- Hides the assembly screws on the outer side of a robot's upper arm. It must come off by hand, with no tool and no visible catch.
- z runs down the arm from the shoulder's hinge, x across from the seam in the middle.
- Arm surface: half width 53.5 and depth 43 mm at z 56; 50 and 48 at z 105; 50 and 50 at z 150; round at z 181.5, where the next link begins to turn.
- Screws to cover: x ±11 at z 99, and one across the seam at z 130, whose 6 mm hole opens in the arm's surface at about x -23 to -33.
- The arm's shells are 2 mm thick. They may be recessed by up to 1 mm beside the screws.
- Brushes against cartons and shelves. The same piece for both arms; 80 a year.

Four pairs of magnets hold the pad, 8 mm across and 1 mm thick. They sit at x ±22, z 80 and 150, clear of all three screws, with two on each half of the arm. Each magnet lies in a pocket about 0.9 mm deep, so the pairs meet in the gap between pad and arm. The recess in the arm's shell stays within its 1 mm.

The pad follows the arm's curve with a gap of 0.15 mm. A flat or bent sheet would not, as the section changes from squarish to round, so it is printed in resin and painted. It is 2.25 mm thick, which leaves 1.3 mm over the magnets.

It runs from z 57 to 166 and is about 80 mm across at its widest. So it wraps round the arm and cannot slide sideways, and it ends 15 mm before the turning link. It is symmetrical about the seam and fits either arm.

The model, in build123d:

```python
"""Arm pad."""

import math
from bisect import bisect
from collections import namedtuple
from functools import cache
from itertools import accumulate
from build123d import *

BOND = 0.15  # free gap between arm and pad
MAGNET_D, MAGNET_T = 8, 1  # pairs that hold the pads over the shells' screws
Fork = namedtuple("Fork", "rows radius inner outer drum scoops scoop_r")
UPPER_FORK = Fork([(22, 54, -41, 41, 3, 3), (56, 53.5, -43, 43, 3, 3), (105, 50, -48, 48, 2.5, 2.5), (150, 50, -50, 50, 2.1, 2.1), (181.5, 50.5, -50.5, 50.5, 2, 2)], 53, 41.5, 56, 53.5, (), 0)


def outline(corners):
    """A face through corners (u, v) or (u, v, radius)."""
    points, ends = [Vector(*c[:2]) for c in corners], []
    for k, corner in enumerate(corners):
        here = points[k]
        if len(corner) < 3 or not corner[2]:
            ends.append((here, None, here))
            continue
        back, on = (points[k - 1] - here).normalized(), (points[(k + 1) % len(points)] - here).normalized()
        half = math.radians(back.get_angle(on)) / 2
        run = corner[2] / math.tan(half)
        ends.append((here + back * run, here + (back + on).normalized() * (corner[2] / math.sin(half) - corner[2]), here + on * run))
    edges = []
    for (start, middle, end), following in zip(ends, ends[1:] + ends[:1]):
        edges += [Edge.make_three_point_arc(start, middle, end)] if middle else []
        edges += [Edge.make_line(end, following[0])] if (end - following[0]).length > 1e-6 else []
    face = Face(Wire(edges))
    return face if face.normal_at().Z > 0 else -face


def both_sides(half):
    """An outline that is symmetric about u = 0, from its right half."""
    right = [c for c in half if c[0]]
    return right + [(-c[0], *c[1:]) for c in reversed(right)]


def prism(shape, plane, start, end):
    face = shape if isinstance(shape, Face) else outline(shape)
    return Solid.extrude(plane.offset(start) * face, plane.z_dir * (end - start))


def along_y(shape, y0, y1):
    """An outline in (x, z), extruded."""
    return prism(shape, Plane.XZ, -y1, -y0)


def common(a, b):
    return Compound(a.intersect(b).solids())


def remove(*solids):
    add(list(solids), mode=Mode.SUBTRACT, clean=False)


Y = Vector(0, 1, 0)


def on_y(points, y):
    return [Vector(u, y, v) for u, v in points]


def cross_section(z, half, front, back, full_front, full_back):
    """A superellipse at height z, as a front and a rear spline."""
    middle, edges = (front + back) / 2, []
    for reach, power in ((back - middle, full_back), (front - middle, full_front)):
        fine = [(half * math.copysign(abs(math.cos(t)) ** (2 / power), math.cos(t)), middle + reach * (abs(math.sin(t)) ** (2 / power) if 0 < k < 240 else 0), z)
                for k, t in ((k, k * math.pi / 240) for k in range(241))]
        run = [0, *accumulate(map(math.dist, fine, fine[1:]))]
        spots = [(bisect(run, s := run[-1] * k / 12) - 1, s) for k in range(1, 12)]
        points = [fine[0], *(tuple(p + (q - p) * (s - run[i]) / (run[i + 1] - run[i]) for p, q in zip(fine[i], fine[i + 1])) for i, s in spots), fine[-1]]
        ways = [Vector(0, math.copysign(run[-1] / 12, way * reach), 0) for way in (1, -1)]
        edges.append(Edge.make_spline([Vector(p) for p in points], ways, parameters=list(range(13)), scale=False))
    return Wire(edges)


def closing(row, depth, taper):
    """Rows that close an end over depth: a barrel about x at taper 0, a dome at taper 1."""
    z, half, front, back, *full = row
    middle = (front + back) / 2
    return [(z + depth * (1 - math.sqrt(1 - f * f)), half * (1 - taper * (1 - f)), middle + (front - middle) * f, middle + (back - middle) * f, *full)
            for f in (0.12, 0.2, 0.3, 0.4, 0.5, 0.6, 0.7, 0.8, 0.87, 0.93, 0.97, 0.99, 1)]


def evenly(rows, pace):
    """Rows at steps that are even for pace, on curves through the given ones that never overshoot them."""
    steps = [math.hypot(b[0] - a[0], max(abs(v - u) for u, v in zip(a[1:4], b[1:4]))) for a, b in zip(pace, pace[1:])]
    rates = [[(v - u) / h for u, v in zip(a, b)] for a, b, h in zip(rows, rows[1:], steps)]
    slopes = [rates[0], *([2 * p * q / (p + q) if p * q > 0 else 0 for p, q in zip(a, b)] for a, b in zip(rates, rates[1:])), rates[-1]]
    out, count = [], min(max(round(sum(steps) / 18), 7), 32)
    for i in range(count):
        s, k = i * sum(steps) / (count - 1), 0
        while k < len(steps) - 1 and s > steps[k]:
            s, k = s - steps[k], k + 1
        t, h = s / steps[k], steps[k]
        out.append([(1 + 2 * t) * (1 - t) ** 2 * a + t * (1 - t) ** 2 * h * p + t * t * (3 - 2 * t) * b + t * t * (t - 1) * h * q
                    for a, b, p, q in zip(rows[k], rows[k + 1], slopes[k], slopes[k + 1])])
    return out


@cache
def lofted(rows):
    return Solid.make_loft([cross_section(*row) for row in rows])


def skin(rows, inset=0.0, start=None, end=None):
    """A smooth solid through rows. inset moves its surface inward (outward if negative); start and end, (depth, taper), close it."""
    def slope(k, i):
        a, b = rows[max(k - 1, 0)], rows[min(k + 1, len(rows) - 1)]
        return math.hypot(1, (b[i] - a[i]) / (b[0] - a[0]))

    def laid(by):
        out = [(r[0], r[1] - by * slope(k, 1), r[2] + by * slope(k, 2), r[3] - by * slope(k, 3), *r[4:]) for k, r in enumerate(rows)]
        for way, how in ((1, start), (-1, end)):
            first, *rest = out[::way]
            first = (first[0] + way * (by if how else -0.2 * (by > 0)), *first[1:])
            out = ((closing(first, way * (how[0] - by), how[1]) if how else [first]) + rest)[::way]
        return out

    return lofted(tuple(map(tuple, evenly(laid(inset), laid(0)))))


def overlay(body, patch, height):
    """A plate that follows a skin within the patch, with a gap of BOND under it."""
    return common(body(-height), patch).cut(body(-BOND))


def magnet_seats(body, points, way):
    """Where pairs of magnets meet between a skin and its pad, seen along way from points; each z looks outward."""
    hits = [max(body.find_intersection_points(Axis(point, way)), key=lambda hit: hit[0].dot(way)) for point in points]
    return [Plane(point + normal * (BOND / 2), z_dir=normal) for point, normal in hits]


def magnet_pockets(seats):
    """The same cut serves shell and pad."""
    remove(*[Solid.make_cylinder(MAGNET_D / 2 + 0.1, 2 * MAGNET_T, plane.offset(-MAGNET_T)) for plane in seats])


def both(points):
    """Points, each also mirrored in x."""
    return [(side * x, y) for x, y in points for side in (1, -1)]


@cache
def arm_magnets():
    return magnet_seats(skin(UPPER_FORK.rows), on_y(both([(22, 80), (22, 150)]), 0), -Y)


with BuildPart() as pad:
    add(overlay(lambda inset: skin(UPPER_FORK.rows, inset), along_y(both_sides([(33, 57, 10), (41, 100, 200), (37, 166, 10)]), -80, -10), 2.4))
    magnet_pockets(arm_magnets())

result = pad.part
```
